Under the drone's frame hangs a 60 GHz radar that measures height. It needs a case that keeps rain off and lets the beam out downward, 200 a year.

Datum: the centre of the underside of an aluminium plate, 41 x 34 mm, that closes the case from above; z up.

- Four 2.2 mm tapping screws come down through the plate at (±17, ±13.5). A foam gasket, 1.5 mm thick, is to be squeezed to 1 mm.
- The radar's board, 25 x 27 x 1.6 mm, is centred at y = −1.8 with its underside at z = −7.2. Two 2.2 mm screws from above hold it at (−9.5, 8.5) and (9.5, −8.5). Its antenna, 16 mm across, hangs at the centre down to z = −15.2.
- A sealed service socket, 9 x 3.2 mm with round ends, shows in the −y side at x = −8, z = −4, bedded in silicone.

Water that does get in must not lie in the beam.

The beam has to pass the bottom, so its thickness comes first. At 60 GHz a wave is 5 mm long in air and about 3 mm in nylon. A window half a wave thick, 1.5 mm, reflects least. It is 18 mm across and sits 1.8 mm below the antenna.

Round it the bottom is 0.5 mm lower inside and forms a gutter with two 4 mm drains, so water runs off the window.

The case follows the plate, 41 x 34 mm, and reaches 18.5 mm down with 1.5 mm walls. Its rim stops 1 mm short of the plate for the squeezed gasket. A 4.4 mm collar round each corner screw meets the plate and sets that squeeze. Two posts carry the board.

The socket's slot is 0.15 mm larger all round, for the silicone. PA12 powder printing makes posts, gutter and side slot at once, without a mould.

CAD program (CadQuery, mm):

```python
"""Radar case."""

import cadquery as cq

PILOT = 1.75
BOSS_D = 5.5
STOP_COLLAR = 4.4  # round each screw through the gasket: it bears the screw and sets the squeeze
BOARD_T = 1.6
RADAR = (41, 34, 18.5)
RADAR_WALL = 1.5
RADAR_SCREWS = [(x * 17, y * 13.5) for x in (-1, 1) for y in (-1, 1)]
RADAR_GASKET_SET = 1
RADAR_POST_D = 7.6
RADAR_BOARD_Z = -7.2
RADAR_BOARD_SCREWS = [(-9.5, 8.5), (9.5, -8.5)]
RADAR_WINDOW_D, RADAR_GUTTER, RADAR_DRAIN_D = 18, 0.5, 4  # the window is half a wave thick, and the bottom round it so much lower, with two drains
RADAR_SOCKET, RADAR_SOCKET_X, RADAR_SEALANT = (9, 3.2), -8, 0.15  # sealed USB-C, bedded in silicone
RADAR_SOCKET_Z = RADAR_BOARD_Z + BOARD_T + RADAR_SOCKET[1] / 2


def boss(spots, z, d, length):
    """Round bosses at a list of points, standing on the height z (hanging from it if the length is negative)."""
    return cq.Workplane("XY", origin=(0, 0, z)).pushPoints(spots).circle(d / 2).extrude(length)


def radar_room():
    """The case's inside, between its corner posts."""
    return (
        cq.Workplane("XY")
        .rect(RADAR[0] - 2 * RADAR_WALL, RADAR[1] - 2 * RADAR_WALL)
        .extrude(gutter)
        .cut(boss(RADAR_SCREWS, 0, RADAR_POST_D, gutter))
    )


rim, gutter = -RADAR_GASKET_SET, RADAR_WALL - RADAR_GUTTER - RADAR[2]
case = (
    cq.Workplane("XY", origin=(0, 0, rim))
    .rect(RADAR[0], RADAR[1])
    .extrude(-RADAR[2] - rim)
    .edges("|Z")
    .fillet(2)
    .faces("<Z")
    .chamfer(0.6)
    .cut(radar_room())
    .union(boss([(0, 0)], gutter, RADAR_WINDOW_D, RADAR_GUTTER))
    .cut(boss([(-x, y) for x, y in RADAR_BOARD_SCREWS], gutter, RADAR_DRAIN_D, -RADAR_WALL))
)
for spots, d, foot, top in ((RADAR_SCREWS, STOP_COLLAR, rim, 0), (RADAR_BOARD_SCREWS, BOSS_D, gutter, RADAR_BOARD_Z)):
    case = case.union(boss(spots, foot, d, top - foot)).cut(boss(spots, top, PILOT, -7))

socket = (
    cq.Workplane("XZ", origin=(0, -RADAR[1] / 2, 0))
    .center(RADAR_SOCKET_X, RADAR_SOCKET_Z)
    .slot2D(*[size + 2 * RADAR_SEALANT for size in RADAR_SOCKET])
    .extrude(-RADAR_WALL)
)

result = case.cut(socket)
```
